- Job: the right one of two posts that carry a harness mount behind the wearer's lower back, above an exoskeleton's waist band.
- Datum: the post's centre line, on the band's inner face at half its height. z is up, y back, x outward.
- Waist band: 38.1 mm high, with M6 threads at x ±11, z 11.5 and at x 0, z −9. The post goes on its inner side.
- Crosspiece: 38.1 mm high, front face at y 19, middle at z 190, M6 threads at x ±11. It lies behind the post and ends 19 mm outside the centre line.
- The wearer's back is in front, so nothing may stand proud there.
- Load: half of a 100 N harness pull, so 50 N fore and aft at z 190.
- Dry laboratory. Two a year.

The post must get from the band's inner face to a plane 19 mm further back, with a smooth front. One folded strip does that without a joint: 5052-H32, 38.1 × 6.35 mm, laser cut, as this alloy folds without cracking.

Two opposite 35° bends of 10 mm inside radius make the step. It starts 49 mm above the band's edge, so both screwed ends stay flat.

The pull gives 50 N × 179 mm = 8.9 Nm at the upper band screws. The plain strip sees 35 MPa there. Two countersunk holes side by side raise that to about 90 MPa, under half of yield.

All five holes are 6.6 mm and countersunk from the front, 0.5 mm deeper than the heads need. That keeps the wearer's side smooth and gives the screws more thread behind. The top ends level with the crosspiece, its outer corner rounded to 15 mm.

The model, in build123d:

```python
"""Right back upright."""

import math
from functools import cache
from build123d import *

BAR_W = 38.1
STRAP_T = 6.35  # back frame
CLEAR = {3: 3.4, 4: 4.5, 5: 5.5, 6: 6.6, 8: 9}
SUNK_HEAD = {3: 6.72, 4: 8.96, 5: 11.2, 6: 13.44, 8: 17.92}
RECESS = 0.5  # heads lie this far under the face where the next bar is tapped, for a whole diameter of thread
BACK_H = 190
BACK_R = 15
BACK_STEP, BACK_STEP_AT, BACK_STEP_ANGLE, BACK_BEND_R = 19, 52, 35, 10
BACK_SCREW_X, BACK_SCREW_DOWN = 11, (7.5, 28)


def rounded_outline(corners):
    """A face through corners (x, y, radius)."""
    with BuildSketch() as outline:
        Polygon(*[c[:2] for c in corners], align=None)
        for x, y, radius in corners:
            if radius:
                fillet(outline.vertices().sort_by_distance((x, y, 0))[0], radius)
    return outline.sketch


BACK_SCREWS = [(-BACK_SCREW_X, BAR_W / 2 - BACK_SCREW_DOWN[0]), (BACK_SCREW_X, BAR_W / 2 - BACK_SCREW_DOWN[0]), (0, BAR_W / 2 - BACK_SCREW_DOWN[1])]
BACK_RUN = BACK_STEP / math.tan(math.radians(BACK_STEP_ANGLE))


@cache
def make_right_back_upright():
    """Its back face lies on the band at y = 0, z = 0 is the band's middle, and it steps back to the crosspiece."""
    top, step = BAR_W / 2 + BACK_H, BAR_W / 2 + BACK_STEP_AT
    shift, outer = STRAP_T * math.tan(math.radians(BACK_STEP_ANGLE / 2)), BACK_BEND_R + STRAP_T
    profile = rounded_outline([(0, -BAR_W / 2, 0), (0, step, BACK_BEND_R), (BACK_STEP, step + BACK_RUN, outer), (BACK_STEP, top, 0), (BACK_STEP - STRAP_T, top, 0),
                               (BACK_STEP - STRAP_T, step + BACK_RUN + shift, BACK_BEND_R), (-STRAP_T, step + shift, outer), (-STRAP_T, -BAR_W / 2, 0)])
    with BuildPart() as upright:
        with BuildSketch(Plane.YZ):
            add(profile)
        extrude(amount=BAR_W / 2, both=True)
        fillet(upright.edges().filter_by(Axis.Y).group_by(Axis.Z)[-1].sort_by(Axis.X)[-1], BACK_R)
        holes = [(x, -STRAP_T, z) for x, z in BACK_SCREWS] + [(x, BACK_STEP - STRAP_T, BACK_H) for x in (-BACK_SCREW_X, BACK_SCREW_X)]
        with Locations(*[Location(at, (90, 0, 0)) for at in holes]):
            CounterSinkHole(CLEAR[6] / 2, SUNK_HEAD[6] / 2 + RECESS, STRAP_T, 90)
    return upright.part


result = make_right_back_upright()
```
